Three rings in each turbomolecular pump, 1,200 a year, set the height between the thin stator discs of its last blade stages and hold each disc's two loose halves together. Taking the top of the disc below as zero, the next disc's underside must lie at 7.5 mm; each disc is 0.5 mm thick and 143.2 mm across, and between them 138 mm rotor blades turn at 33,000 rpm. The stack slides into an aluminium housing of 146 mm bore, which is lowered over it and presses it down onto a soft O-ring; under the lowest disc, a sleeve ends in a step 143.4 mm across and 2 mm high, on which the stack must centre.

Height is what this ring is for: errors add up through the stack and eat into the gaps beside the blades. It is therefore turned from tube with parallel clamping faces, 7.5 mm apart. Being 6061 aluminium, it expands with the aluminium housing.

The 139.2 mm bore leaves the blade tips 0.6 mm. The outside, 145.9 mm, has 0.05 mm all round in the housing, which centres the ring. A bevel at the upper outer edge, 0.25 mm wide and 1 mm high, leads the housing on.

A skirt with a 1.2 mm wall hangs 2 mm below the lower face. It surrounds the disc, so the halves can't drift apart, and reaches 1.5 mm over the step beneath. The ring's own top has the same step, 143.4 mm across and 2 mm high, for the next skirt. That skirt ends 0.5 mm above the shoulder, so the clamping force passes through the disc's rim and not through the skirt.

The part in CadQuery (millimetres):

```python
"""Lower spacer."""

import cadquery as cq

SLIP = 0.1
EDGE = 0.5
BORE_D = 146
GAP = 1
LOWER_HIGH = 3
STATOR_T = 0.5
SPACER_BORE, SPACER_STEP, SKIRT = 139.2, 143.5, 2


def turned(*corners):
    """A body of revolution about z, through corners (diameter, height)."""
    return (
        cq.Workplane("XZ")
        .polyline([(d / 2, z) for d, z in corners])
        .close()
        .revolve(360, (0, 0, 0), (0, 1, 0))
    )


high, outside, step = 2 * (LOWER_HIGH + GAP) - STATOR_T, BORE_D - SLIP, SPACER_STEP - SLIP

result = turned(
    (SPACER_BORE, 0),
    (SPACER_STEP, 0),
    (SPACER_STEP, -SKIRT),
    (outside, -SKIRT),
    (outside, high - SKIRT - 1),
    (outside - EDGE, high - SKIRT),
    (step, high - SKIRT),
    (step, high),
    (SPACER_BORE, high),
)
```
